The wire feeder on a welding robot is live at welding voltage, about 32 V, and must be kept electrically apart from the steel bracket that it stands on, or current would stray through the robot's bearings. The feeder's foot has four M6 threads on an 85 × 24 mm rectangle; from the rear right one it reaches 15 mm back, 100 mm forward, 14 mm right and 36 mm left, while the bracket's flat top reaches 20 mm back and 46 mm left, and further the other two ways. The unit weighs about 4 kg and can be shaken at 3 g, the screws have insulating bushes of their own in the bracket, dust and spatter settle around it, and we need 300 a year.

A flat plate between foot and bracket breaks the path. Acetal insulates, takes up hardly any water and stays stiff under clamped screws, where rubber would creep and let them go slack. It is cut by laser from 6 mm sheet.

At 32 V a film would insulate. The 6 mm are there for the dust: metal dust that settles on the edge has to bridge that height before current can pass.

The plate is 117 × 52 mm. It covers the whole foot, standing out 1 mm at front and rear and 2 mm on the left, and stays on the flat of the bracket. The load is small: 4 kg at 3 g is about 120 N over some 60 cm². Four 6.6 mm holes let the M6 screws through, and the corners have a 5 mm radius.

The part in CadQuery (millimetres):

```python
"""Feeder insulator. x points forward and y to the left; the hole for the foot's rear right thread is at (-220, -6), and z = 0 lies on the bracket."""

import cadquery as cq

CLEAR = {3: 3.4, 4: 4.5, 5: 5.5, 6: 6.6, 8: 9, 10: 11}

FEEDER_BOLTS = [(x, y) for x in (-220, -135) for y in (-6, 18)]
INSULATOR_T = 6

result = (
    cq.Workplane("XY")
    .box(-119 + 236, 32 + 20, INSULATOR_T, centered=False)
    .translate((-236, -20, 0))
    .edges("|Z")
    .fillet(5)
    .faces(">Z")
    .workplane(origin=(0, 0, 0))
    .pushPoints(FEEDER_BOLTS)
    .hole(CLEAR[6])
)
```
